Low fences keep people away from a moving pallet car. Each has a bottom rail and a top rail of 40 mm square tube, and I need the uprights that join them. From the floor, the bottom rail's upper face is at 50 and the top rail's underside at 550. The uprights stand up to 370 mm apart.

They divide the opening between the two rails and hold these at their distance. Assume a kick of 500 N halfway up. Hand trucks pass close by, so nothing should stick out past the rails. Painted, 120 a year.

The gap between the rails is 550 - 50 = 500 mm, so the upright is a plain length of 500, sawn square and welded at both ends.

I make it from 40 x 40 x 2 square tube in S235. At 40 mm it is flush with the rails on both sides, so a passing truck finds no edge to catch on. It also covers 40 mm of the opening: at the widest pitch 330 mm stays free.

A kick of 500 N at mid-height gives 500 x 500 / 4 = 63 N m. The tube has 3,540 mm³, so that is 18 MPa. A smaller tube would carry it too, but would sit back from the rails and need a second stock size on the fence.

The part in CadQuery (millimetres):

```python
"""Fence baluster. It stands on z = 0, the bottom rail's upper face, 50 above the floor."""

import cadquery as cq

RAIL_TUBE = (40, 40, 2)
FENCE_H = 580


def tube(section, length):
    """Rectangular tube along z."""
    width, height, wall = section
    outer = cq.Workplane("XY").rect(width, height).extrude(length).edges("|Z").fillet(1.5 * wall)
    bore = (
        cq.Workplane("XY")
        .rect(width - 2 * wall, height - 2 * wall)
        .extrude(length)
        .edges("|Z")
        .fillet(wall / 2)
    )
    return outer.cut(bore)


def make_fence_baluster():
    return tube(RAIL_TUBE, FENCE_H - 2 * RAIL_TUBE[1])


result = make_fence_baluster()
```
